Outdoors in full sun, at up to 10,650 rpm, this nose cone covers the hub of a drone's folding propeller and is the only thing that keeps the two blade pins from sliding out; a farmer takes it off with a screwdriver to change a blade. Measured forward from its base, the hub's tip is at 27 mm with an M3 thread 7 mm deep, and the yoke, 12 mm wide, lies between 3.5 and 11.5 mm; the pins are 3 mm thick and 12 mm long, flush with the yoke's sides, at 7.5 mm and 22 mm out from the axis. A backplate 49 mm across centres the base with a lip of 45.9 mm, the blades swing from straight out to 85° back, and 20,000 cones are needed a year.

Sunlight settles the material: ASA weathers well and moulds in one piece. The cone is 49 mm across and 45 mm long with a 1.4 mm wall, and its rim fits over the lip with 0.15 mm to spare. At full speed a closed ring would see about 1,070 × 27² = 0.8 MPa; the slots cut this one open at the base, so its spread needs a spin test.

Slots on both sides let yoke and blades through. They are 12 mm wide at the top and about 13.5 mm at the base, so the core draws out, and they end 2.5 mm above the yoke.

Beside the slots, four cheeks cover most of each pin's end with about 0.3 mm of gap. The pins can't leave while the cone is on, and slide out by hand once it is off.

One M3 × 8 screw holds everything, so it must have a nylon patch on its thread, which keeps it from shaking loose; a screw that turns in by hand without drag is replaced. Its head sits in a 6.2 mm well whose 2 mm floor rests on the hub's tip, which leaves 6 mm of screw in the thread.

The model, in CadQuery:

```python
"""Spinner. It points along +Z and its base lies at Z = 7, so heights here are 7 mm more than those measured from the base."""

import math
import cadquery as cq

M3_CLEAR = 3.4
COLLET_TO = 34
YOKE_Z = 10.5
YOKE_HEIGHT = 8
YOKE_WIDTH = 12
PIVOT_R = 22
PIVOT_D = 3
PIVOT_Z = YOKE_Z + YOKE_HEIGHT / 2
SPINNER_Z, SPINNER_R, SPINNER_TIP, SPINNER_WALL, SPINNER_PLATE = 5, 24.5, 52, 1.4, 1.8
WELL_D = 6.2
WELL_WALL = 1.2
PIN_KEEPER = 1.6


def tan(degrees):
    return math.tan(math.radians(degrees))


def prism(x0, x1, y0, y1, start, end, draft):
    """A rectangle raised from start to end along Z, growing by the draft angle."""
    length, width = abs(x1 - x0), abs(y1 - y0)
    by = abs(end - start) * tan(draft)
    return (
        cq.Workplane("XY", origin=((x0 + x1) / 2, (y0 + y1) / 2, start))
        .rect(length, width)
        .workplane(offset=end - start)
        .rect(length + 2 * by, width + 2 * by)
        .loft(ruled=True)
    )


def turned(corners):
    """A section revolved about Z, from (radius, z) corners."""
    return cq.Workplane("XZ").polyline(corners).close().revolve(360, (0, 0, 0), (0, 1, 0))


def spinner_profile(inset):
    base = SPINNER_Z + SPINNER_PLATE + 0.2
    shape = [(1, 0), (0.965, 0.2), (0.87, 0.42), (0.7, 0.65), (0.47, 0.85), (0.2, 1)]
    return [(SPINNER_R * u - inset * (1 - 0.35 * v), base + (SPINNER_TIP - base - 1.5 * inset) * v) for u, v in shape]


def spinner_body(inset=0.0):
    points = spinner_profile(inset)
    return (
        cq.Workplane("XZ")
        .spline(points)
        .lineTo(0, points[-1][1])
        .lineTo(0, points[0][1])
        .close()
        .revolve(360, (0, 0, 0), (0, 1, 0))
    )


WELL_FLOOR = COLLET_TO + 2


def spinner_well():
    return turned([(0, WELL_FLOOR), (WELL_D / 2, WELL_FLOOR), (WELL_D / 2 + 0.3, SPINNER_TIP + 1), (0, SPINNER_TIP + 1)])


def spinner_slots():
    return prism(-SPINNER_R - 3, SPINNER_R + 3, -YOKE_WIDTH / 2, YOKE_WIDTH / 2, PIVOT_Z + 6.5, 0, 3)


spinner = spinner_body().cut(spinner_body(SPINNER_WALL))

# The well whose floor the screw clamps on the hub's tip, at COLLET_TO
spinner = (
    spinner
    .union(turned([(0, COLLET_TO), (WELL_D / 2 + WELL_WALL, COLLET_TO), (WELL_D / 2 + WELL_WALL + 0.3, SPINNER_TIP - 1), (0, SPINNER_TIP - 1)]))
    .cut(spinner_well())
    .cut(cq.Workplane("XY").circle(M3_CLEAR / 2).extrude(SPINNER_TIP + 1))
)

# Four cheeks cover the ends of the pivot pins
for side in (1, -1):
    for end in (1, -1):
        cheek = prism(
            end * (PIVOT_R - PIVOT_D), end * (SPINNER_R + 2),
            side * (YOKE_WIDTH / 2 + 0.1), side * (YOKE_WIDTH / 2 + PIN_KEEPER),
            PIVOT_Z - 4, PIVOT_Z + 15, 1,
        )
        spinner = spinner.union(cheek.intersect(spinner_body(SPINNER_WALL / 2)))

# Slots for the yoke and the blades
spinner = spinner.cut(spinner_slots())

result = spinner
```
